This link joins a robot's shoulder to its elbow, 640 mm apart, and passes on 1960 N m of peak torque at the shoulder; it should be light, and 400 are needed a year. Both reducers sit against one plane on the same side: the shoulder's has a 166 mm spigot and twelve M8 clearance holes on a 186 mm circle, the elbow's a 136 mm spigot and eight places on a 156 mm circle, five threaded M6 and three plain; an 8 mm pin on each of these circles clocks the reducer, and the grease of each must drain. Measured from the shoulder axis and that plane, stop pins end within 1 mm of the plane, 125 mm from the shoulder axis and 99 mm from the elbow's, and press on this link with 21 and 9 kN over their last 11 mm; a 19 mm harness is clamped behind the link by M5 pairs 76 mm apart, 202 and 514 mm up, about 106 mm back and seated 56 mm beyond the plane, on the side away from the reducers.

Low weight and a torque that bends the link call for a closed hollow section. A356-T6, sand-cast round one core, gives it with 11 mm walls. In the middle the link is about 105 × 84 mm. With its rounded corners that section has a modulus near 72 cm³, so even the full 1960 N m gives only about 27 MPa.

Both seats lie in one plane, so they can be cut in one holding and stay parallel. The twelve M8 screws grip against 1960 / 0.093 = 21 kN. At the elbow five screws pass in from outside. The other three lie under the link's body, so they come from the reducer's side into threads.

Lugs of 40 × 26 and 30 × 20 mm stand 12 and 11 mm above the seat plane and meet the pins' ends. The core rests on four prints, whose openings are bored to 25 mm for plugs. Ears at the back carry the harness clamps, and a threaded port drains each reducer.

The model, in build123d:

```python
"""Upper arm. The origin lies on the shoulder axis, with z toward the elbow and x forward. Levels count from it toward -y: the reducers' seat plane is at 110, so at y = -110."""

import math
from bisect import bisect
from dataclasses import dataclass
from functools import cache
from itertools import accumulate
from build123d import *

UPPER_ARM = 640
J2_POSE = -30
TOP = Location()
SIDE = Plane.XZ.location
END = Plane.YZ.location
J3_AXIS = Pos(0, 0, UPPER_ARM) * SIDE
TICK = 0.8
LEAD_IN, DRAFT = 0.5, 1.2  # chamfer of a pilot, least draft in degrees
SLOPE = math.tan(math.radians(DRAFT))
METRIC = {3: (0.5, 3.4, 6, 5.5, 2.5), 4: (0.7, 4.5, 8, 7, 3), 5: (0.8, 5.5, 10, 8.5, 4), 6: (1, 6.6, 11, 10, 5),
          8: (1.25, 9, 15, 13, 6), 10: (1.5, 11, 18, 16, 8), 12: (1.75, 13.5, 20, 18, 10), 16: (2, 17.5, 26, 24, 14)}
OIL_PLUG = (10, 8)


def polar(radius, angle, about=(0, 0)):
    return about[0] + radius * math.cos(math.radians(angle)), about[1] + radius * math.sin(math.radians(angle))


def circle_of(count, radius, start=0):
    return [polar(radius, start + 360 * k / count) for k in range(count)]


def up(level):
    return Pos(0, 0, level)


def outline(corners, at=TOP):
    """A face with the corners (u, v) or (u, v, radius)."""
    spots, edges, runs = [Vector(c[0], c[1]) for c in corners], [], []
    for k, corner in enumerate(corners):
        here, radius = spots[k], corner[2] if len(corner) > 2 else 0
        back, on = (spots[k - 1] - here).normalized(), (spots[(k + 1) % len(spots)] - here).normalized()
        half = math.radians(back.get_angle(on)) / 2
        reach = radius / math.tan(half)
        runs.append((here + back * reach, here + on * reach, radius and here + (back + on).normalized() * (radius / math.sin(half) - radius)))
    for (_, last, _), (start, end, crown) in zip(runs[-1:] + runs, runs):
        edges.append(Edge.make_line(last, start))
        if crown != 0:
            edges.append(Edge.make_three_point_arc(start, crown, end))
    face = Face(Wire(edges))
    return at * (face if face.normal_at().Z > 0 else -face)


def pad(u0, u1, v0, v1, radius=0, at=TOP):
    return outline([(u0, v0, radius), (u1, v0, radius), (u1, v1, radius), (u0, v1, radius)], at)


def disc(d, at=TOP, about=(0, 0)):
    return at * Pos(*about) * Face(Wire.make_circle(d / 2))


def wrapped(circles, at=TOP):
    """A face stretched round the circles (u, v, radius), listed anticlockwise."""
    normals, edges = [], []
    for (u, v, r), (p, q, s) in zip(circles, circles[1:] + circles[:1]):
        normals.append(math.degrees(math.atan2(q - v, p - u) - math.acos((r - s) / math.hypot(p - u, q - v))))
    for k, (u, v, r) in enumerate(circles):
        start, sweep, (p, q, s) = normals[k - 1], (normals[k] - normals[k - 1]) % 360, circles[(k + 1) % len(circles)]
        edges.append(Edge.make_three_point_arc(*(polar(r, start + sweep * f, (u, v)) for f in (0, 0.5, 1))))
        edges.append(Edge.make_line(polar(r, normals[k], (u, v)), polar(s, normals[k], (p, q))))
    return at * Face(Wire(edges))


def prism(face, start, end, taper=0, mode=Mode.ADD):
    """Extrudes a face from one level above its plane to another."""
    normal = face.normal_at()
    return extrude(Pos(normal * start) * face, abs(end - start), dir=normal * math.copysign(1, end - start), taper=taper, mode=mode)


def stepped(outside, inside=(), edge=LEAD_IN):
    """Half section (radius, z) of a turned piece from steps (diameter, z0, z1), each list rising in z; outside corners are chamfered."""
    path = [(d / 2, z) for d, *ends in outside for z in ends]
    path += [(d / 2, z) for d, *ends in reversed(inside) for z in reversed(ends)] or [(0, path[-1][1]), (0, path[0][1])]
    points = []
    for a, b, c in zip(path[-1:] + path, path, path[1:] + path[:1]):
        convex = (b[0] - a[0]) * (c[1] - b[1]) - (b[1] - a[1]) * (c[0] - b[0]) > 0
        if edge and convex and b[0] and min(math.dist(a, b), math.dist(b, c)) > 2.5 * edge:
            points += [tuple(p + (q - p) * edge / math.dist(b, far) for p, q in zip(b, far)) for far in (a, c)]
        else:
            points.append(b)
    return points


def turn(section, at=TOP, mode=Mode.ADD):
    """Revolves a half section about the frame's z."""
    return revolve(outline(section, at * SIDE), Axis.Z.located(at), mode=mode)


@dataclass(frozen=True)
class Holes:
    """Like holes in one face: their mouths, the way out of the metal, and steps (diameter, depth) from the mouth inward."""
    kind: str
    mouths: list
    out: Vector
    steps: tuple
    through: bool = False
    size: float = 0
    sunk: float = 0
    pitch: float = 0

    @property
    def seats(self):
        return [Plane(mouth - self.out * self.sunk, z_dir=self.out).location for mouth in self.mouths]

    def section(self):
        points, top = [(0, 0)], 0
        for d, depth in self.steps:
            lead = {"bored": LEAD_IN, "countersunk": 0.62 * self.size - (d - self.size) / 2}.get(self.kind, 0) * (top == 0)
            points += [(d / 2 + lead, 0), (d / 2, -lead)] if lead else [(d / 2, -top)]
            points.append((d / 2, -depth))
            top = depth
        drill_point = 0 if self.through or self.kind == "bored" else d / 2 / math.tan(math.radians(70))
        return points + [(0, -top - drill_point)]

    def threads(self):
        return [{"male": False, "d": self.size, "pitch": self.pitch, "from": mouth, "to": mouth - self.out * self.steps[0][1]} for mouth in self.mouths]


def on(frame, level, way, points=((0, 0),)):
    """Mouths on the frame's face at that level, which looks up (1) or down (-1) its z."""
    return [(frame * Pos(u, v, level)).position for u, v in points], Plane(frame).z_dir * way


def clear(where, size, depth, sunk=0, spot_face=0):
    _, hole, counterbore, _, _ = METRIC[size]
    return Holes("drilled", *where, ((spot_face or counterbore, sunk),) * bool(sunk) + ((hole, depth),), True, size, sunk)


def drilled(where, d, depth, through=True):
    return Holes("drilled", *where, ((d, depth),), through)


def tapped(where, size, depth, through=False, fine=0):
    pitch = fine or METRIC[size][0]
    return Holes("tapped", *where, ((size, depth),) + ((size - pitch, depth + 3 * pitch),) * (not through), through, size, 0, pitch)


def reamed(where, d, depth, through=False):
    return Holes("reamed", *where, ((d, depth),) + ((d - 0.2, depth + 1),) * (not through), through, d)


def bored(where, *steps, through=False):
    return Holes("bored", *where, steps, through)


def oil_port(where, depth):
    """A thread for a taper plug, and the way from it into the gear room."""
    return [tapped(where, OIL_PLUG[0], OIL_PLUG[1] + 1, fine=1), drilled(where, 6, depth, False)]


def cut(*groups):
    for holes in groups:
        cutter = Solid.revolve(outline(holes.section(), SIDE), 360, Axis.Z)
        add([Plane(mouth, z_dir=holes.out).location * cutter for mouth in holes.mouths], mode=Mode.SUBTRACT, clean=False)


@dataclass(frozen=True)
class Mark:
    """A V-groove along the frame's x. Each axis has one on both of its links: they stand in line at zero, to a tenth of a motor's turn, so a lost turn count can be set again."""
    at: Location
    start: float
    end: float


def engrave(mark):
    wide = TICK + 1
    prism(outline([(0, -TICK), (wide, 1), (-wide, 1)], mark.at * END), mark.start, mark.end, mode=Mode.SUBTRACT)
    for run in (mark.start, mark.end):
        turn([(0, -TICK), (wide, 1), (0, 1)], mark.at * Pos(run, 0) * Rot(0, 0, 90), Mode.SUBTRACT)


def section_at(x, y0, y1, z0, z1, fullness, mid, slope):
    """The outline across X at x: y0 to y1 wide at height mid, z0 to z1 high; both halves lean in from mid by slope."""
    y, half, edges = (y0 + y1) / 2, (y1 - y0) / 2, []
    for high, power in zip((z1 - mid, z0 - mid), fullness):
        lean = min(slope * abs(high), 0.6 * half)
        turns = [k * math.pi / 400 for k in range(401)]
        rise = [abs(math.sin(t)) ** (2 / power) if 0 < k < 400 else 0 for k, t in enumerate(turns)]
        fine = [Vector(x, y + (half - lean * r) * math.copysign(abs(math.cos(t)) ** (2 / power), math.cos(t)), mid + high * r) for t, r in zip(turns, rise)]
        run = [0, *accumulate((b - a).length for a, b in zip(fine, fine[1:]))]
        spots = [(bisect(run, s := run[-1] * k / 12) - 1, s) for k in range(1, 12)]
        points = [fine[0], *(fine[i] + (fine[i + 1] - fine[i]) * ((s - run[i]) / (run[i + 1] - run[i])) for i, s in spots), fine[-1]]
        ways = [Vector(0, -lean, way * high).normalized() * (run[-1] / 12) for way in (1, -1)]
        edges.append(Edge.make_spline(points, ways, parameters=list(range(13)), scale=False))
    return Wire(edges)


def domed(row, depth, mid):
    """Rows that close an end over that depth."""
    x, y0, y1, z0, z1 = row
    y = (y0 + y1) / 2
    return [(x + depth * (1 - math.sqrt(1 - f * f)), y + (y0 - y) * f, y + (y1 - y) * f, mid + (z0 - mid) * f, mid + (z1 - mid) * f)
            for f in (0.12, 0.2, 0.3, 0.4, 0.5, 0.6, 0.7, 0.8, 0.87, 0.93, 0.97, 0.99, 1)]


def evened(rows, count=40):
    """Rows at even steps, on curves that pass through the given ones and never overshoot them."""
    steps = [math.hypot(b[0] - a[0], max(abs(v - u) for u, v in zip(a[1:], b[1:]))) for a, b in zip(rows, rows[1:])]
    rates = [[(v - u) / h for u, v in zip(a, b)] for a, b, h in zip(rows, rows[1:], steps)]
    slopes = [rates[0], *([2 * p * q / (p + q) if p * q > 0 else 0 for p, q in zip(a, b)] for a, b in zip(rates, rates[1:])), rates[-1]]
    out = []
    for i in range(count):
        s, k = i * sum(steps) / (count - 1), 0
        while k < len(steps) - 1 and s > steps[k]:
            s, k = s - steps[k], k + 1
        t, h = s / steps[k], steps[k]
        out.append([(1 + 2 * t) * (1 - t) ** 2 * a + t * (1 - t) ** 2 * h * p + t * t * (3 - 2 * t) * b + t * t * (t - 1) * h * q
                    for a, b, p, q in zip(rows[k], rows[k + 1], slopes[k], slopes[k + 1])])
    return out


def flowing(rows, domes, fullness, mid, at, wall=0):
    """A smooth solid along X through rows (x, y0, y1, z0, z1), domed at both ends; with a wall, the room inside it."""
    rows = [(x, y0 + wall, y1 - wall, z0 + wall, z1 - wall) for x, y0, y1, z0, z1 in rows]
    first, last = (rows[0][0] + wall, *rows[0][1:]), (rows[-1][0] - wall, *rows[-1][1:])
    rows = evened(domed(first, domes[0] - wall, mid) + rows[1:-1] + domed(last, wall - domes[1], mid)[::-1])
    near = [(rows[max(k - 1, 0)], rows[min(k + 1, len(rows) - 1)]) for k in range(len(rows))]
    steep = [min(math.hypot(1, max(abs(b[1] - a[1]), abs(b[2] - a[2])) / (b[0] - a[0])), 4) for a, b in near]
    return Solid.make_loft([at * section_at(*row, fullness, mid, 2 * SLOPE * s) for row, s in zip(rows, steep)])


PIN_GRIP = 0.02


@dataclass(frozen=True)
class Stop:
    """An unhardened pull dowel, pressed that deep into a cast boss; a cast lug of the other link meets its end. It bears the drive's peak torque. In a crash it bends before a casting breaks, and is renewed."""
    d: float
    length: float
    depth: float
    reach: float = 11  # of its end along the lug

    @property
    def lever(self):
        """From the boss to the lug."""
        return self.length - self.depth - self.reach

    def holes(self, where):
        return reamed(where, self.d, self.depth)

    def pin(self):
        with BuildPart() as pin:
            turn(stepped([(self.d + PIN_GRIP, 0, self.length)], edge=1))
            cut(drilled(on(TOP, self.length, 1), 8.5, 16, False))
        return up(-self.depth) * pin.part


@dataclass(frozen=True)
class Reducer:
    """A cycloidal reducer with its own main bearings and seal; the carrier's face is z = 0. The castings on its two sides close its gear room. Usual catalogue sizes"""
    name: str
    ratio: int
    carrier: float
    body: float
    flange: float
    flange_levels: tuple
    length: float
    hollow: float
    carrier_screws: tuple  # count, radius, first angle, size
    case_screws: tuple
    case_pin_angle: float
    grams: tuple  # carrier, case, input

    @property
    def carrier_bolts(self):
        return circle_of(*self.carrier_screws[:3])

    @property
    def case_bolts(self):
        return circle_of(*self.case_screws[:3])

    @property
    def carrier_pin(self):
        return [polar(self.carrier_screws[1], self.carrier_screws[2] - 180 / self.carrier_screws[0])]

    @property
    def case_pin(self):
        return [polar(self.case_screws[1], self.case_pin_angle)]

    @property
    def carrier_holes(self):
        return tapped(on(TOP, 0, -1, self.carrier_bolts), self.carrier_screws[3], 2 * self.carrier_screws[3])

    @property
    def o_rings(self):
        """Bore and level of the O-rings in the carrier's and the case's face."""
        return (2 * self.carrier_screws[1] - 2 * self.carrier_screws[3] + 2, O_RING * 0.28), (self.body + 2, self.flange_levels[1] - O_RING * 0.28)

    @property
    def flange_thickness(self):
        return self.flange_levels[1] - self.flange_levels[0]


PIN, PIN_LENGTH, O_RING = 8, 16, 2  # the dowels that clock each flange, and the cord that seals it
J2_REDUCER = Reducer("cycloidal reducer size 80N, 170:1, 784 N m", 170, 150, 166, 204, (46, 59), 64, 34, (8, 62, 22.5, 10), (12, 93, 10, 8), -5, (6400, 2600, 300))
J3_REDUCER = Reducer("cycloidal reducer size 42N, 105:1, 412 N m", 105, 112, 136, 172, (34, 50), 55, 28, (8, 46, 22.5, 8), (8, 78, -18, 6), 229.5, (3400, 2700, 200))
J3_OUTER_BOLTS, J3_INNER_BOLTS = J3_REDUCER.case_bolts[:5], J3_REDUCER.case_bolts[5:]  # three lie under the arm's body, so their screws are turned round
SHOULDER_WALL = (30, 54)
J2_FACE, J2_STOP_RADIUS, J2_EAR, J2_STOP, J2_LUG = SHOULDER_WALL[1] - 3, 125, (54, 72), Stop(25, 75, 38), (40, 26)
J2_MARK_ANGLE = 25
ARM_FACE, ARM_PARTING, ARM_WALL, ARM_FLANGES, ARM_DOMES = J2_FACE + J2_REDUCER.flange_levels[1], 132, 11, (206, 176), (85, 64)
ARM_ROWS = [(-85, -85, 82, 116, 200), (45, -68, 80, 116, 202), (90, -43, 82, 116, 202), (135, -25, 88, 116, 202), (190, -11, 97, 116, 201), (260, 0, 105, 116, 200),
            (335, 7, 110, 116, 200), (400, 7, 111, 116, 199), (455, 2, 109, 116, 198), (510, -9, 103, 116, 197), (560, -28, 92, 116, 195), (605, -50, 77, 116, 190), (704, -62, 66, 116, 184)]
ARM_JOINT = ARM_PARTING - 0.2  # where the mould parts, just off the widest line
ARM_FULLNESS, ARM_PLANE = (3.2, 4), Plane((0, 0, 0), (0, 0, 1), (0, -1, 0))
CORE_HOLES, CORE_PLUG = [(-58, 452), (-62, 401), (-54, 252), (-46, 197)], (25, 5)
ELBOW_DISH, DISH_RIM, SCOOP = (60, 158), (76, 186), (-42, 62, -110, -26, 166)
CLAMP_EARS = [((-107, 202), 5.5), ((-105, 514), -9)]
CLAMP_PITCH = 76
CLAMP_LEVEL = 166
CLAMP_PLACES = [SIDE * Pos(*spot, CLAMP_LEVEL) * Rot(0, 0, lean) for spot, lean in CLAMP_EARS]
CLAMP_BOLTS = [(0, CLAMP_PITCH / 2), (0, -CLAMP_PITCH / 2)]
J3_STOP, J3_STOP_RADIUS, J3_BOSS, J3_LUG = Stop(20, 70, 36), 99, (17, 76), (30, 20)  # the radius and the level of the pins' boss on the elbow housing
ARM_LUGS = [(J2_STOP_RADIUS, J2_LUG, J2_EAR[1] + J2_STOP.lever), (UPPER_ARM - J3_STOP_RADIUS, J3_LUG, J3_BOSS[1] + J3_STOP.lever)]
GREASE_ROOM, GREASE_LEVEL, GREASE_OUTLETS = (56, 15), ARM_FACE + 11, (-65, 139.5)  # behind each reducer, and the angles of the ways out of it
ARM_MARKS = [Mark(frame * Rot(0, 0, angle) * up(ARM_JOINT), d / 2 - 9, d / 2 + 1) for frame, angle, d in zip((SIDE, J3_AXIS), (J2_MARK_ANGLE, 90), ARM_FLANGES)]
ARM_HOLES = {
    "inner": [bored(on(SIDE, ARM_FACE, -1), (J2_REDUCER.body, 7), GREASE_ROOM), bored(on(J3_AXIS, ARM_FACE, -1), (J3_REDUCER.body, 7), GREASE_ROOM),
              tapped(on(SIDE, ARM_FACE, -1, J2_REDUCER.case_bolts), 8, 14), tapped(on(J3_AXIS, ARM_FACE, -1, J3_INNER_BOLTS), 6, 16),
              reamed(on(SIDE, ARM_FACE, -1, J2_REDUCER.case_pin), PIN, ARM_PARTING - ARM_FACE, True), reamed(on(J3_AXIS, ARM_FACE, -1, J3_REDUCER.case_pin), PIN, PIN_LENGTH / 2 + 1),
              bored(on(SIDE, ARM_ROWS[0][3] - 2, -1, CORE_HOLES), (CORE_PLUG[0], CORE_PLUG[1] + 1))],
    "outer": [clear(on(J3_AXIS, ARM_PARTING, 1, J3_OUTER_BOLTS), 6, ARM_PARTING - ARM_FACE, 7), *(tapped(on(place, 0, 1, CLAMP_BOLTS), 5, 12) for place in CLAMP_PLACES)],
    "oil": [holes for frame, angle, d in zip((SIDE, J3_AXIS), GREASE_OUTLETS, ARM_FLANGES)
            for holes in oil_port(on(frame * Rot(0, 0, angle) * END, d / 2, 1, [(0, GREASE_LEVEL)]), (d - GREASE_ROOM[0]) / 2 + 2)]}


def lug_outline(along, size, grown=(0, 0)):
    u, v = (half / 2 + more for half, more in zip(size, grown))
    return pad(-u, u, along - v, along + v, 4 + grown[0], SIDE)


@cache
def arm_body(wall=0):
    return flowing(ARM_ROWS, ARM_DOMES, ARM_FULLNESS, ARM_PARTING, ARM_PLANE, wall)


def arm_hollows(grown=0):
    """Cuts the dish on J3 and the scoop below J2."""
    prism(disc(ELBOW_DISH[0] - 6 + 2 * grown, J3_AXIS), ELBOW_DISH[1] - grown, 215, taper=-6, mode=Mode.SUBTRACT)
    if not grown:
        prism(disc(DISH_RIM[0] - 2, J3_AXIS), DISH_RIM[1], 215, taper=-20, mode=Mode.SUBTRACT)
    u0, u1, v0, v1, floor = SCOOP
    prism(pad(u0 - grown, u1 + grown, v0, v1 + grown, 12, SIDE * Rot(0, 0, J2_POSE)), floor - grown, 215, taper=-4, mode=Mode.SUBTRACT)


@cache
def arm_room():
    with BuildPart() as room:
        add(arm_body(ARM_WALL))
        arm_hollows(ARM_WALL)
        for frame, d in zip((SIDE, J3_AXIS), ARM_FLANGES):
            prism(disc(d + 4, frame), ARM_FACE, ARM_PARTING + 3, mode=Mode.SUBTRACT)
        for along, size, _ in ARM_LUGS:
            prism(lug_outline(along, size, (6, 8)), ARM_FACE, ARM_PARTING + 3, mode=Mode.SUBTRACT)
        for place in CLAMP_PLACES:
            for spot in CLAMP_BOLTS:
                prism(disc(20, place, spot), -30, 20, mode=Mode.SUBTRACT)
        for spot in CORE_HOLES:
            prism(disc(CORE_PLUG[0] - 4, SIDE, spot), ARM_FACE, ARM_PARTING + 10)
    return room.part


@cache
def arm_outside(stock=0):
    with BuildPart() as arm:
        add(arm_body())
        prism(disc(DISH_RIM[0], J3_AXIS), DISH_RIM[1], ELBOW_DISH[1], taper=-8)
        arm_hollows()
        for frame, d in zip((SIDE, J3_AXIS), ARM_FLANGES):
            turn([(0, ARM_FACE - stock), (d / 2 - 0.6, ARM_FACE - stock), (d / 2, ARM_JOINT), (0, ARM_JOINT)], frame)
        for (along, size, tip), to_flange in zip(ARM_LUGS, (-7, 7)):
            prism(lug_outline(along, size), ARM_JOINT, tip, taper=DRAFT)
            prism(lug_outline(along + to_flange, size, (2, 9)), ARM_JOINT, ARM_FACE + 1, taper=3)  # the lug's foot runs into the flange
        for place in CLAMP_PLACES:
            for spot in CLAMP_BOLTS:
                prism(wrapped([(*spot, 9), (spot[0] + 24, spot[1], 15)], place), ARM_JOINT - CLAMP_LEVEL, 0, taper=2)
        for spot in CORE_HOLES:
            prism(disc(CORE_PLUG[0] + 12, SIDE, spot), ARM_ROWS[0][3] + 6, ARM_ROWS[0][3] - 2, taper=10)
    return arm.part


with BuildPart() as arm:
    add(arm_outside())
    add(arm_room(), mode=Mode.SUBTRACT)
    cut(*sum(ARM_HOLES.values(), []))
    for mark in ARM_MARKS:
        engrave(mark)

result = arm.part
```
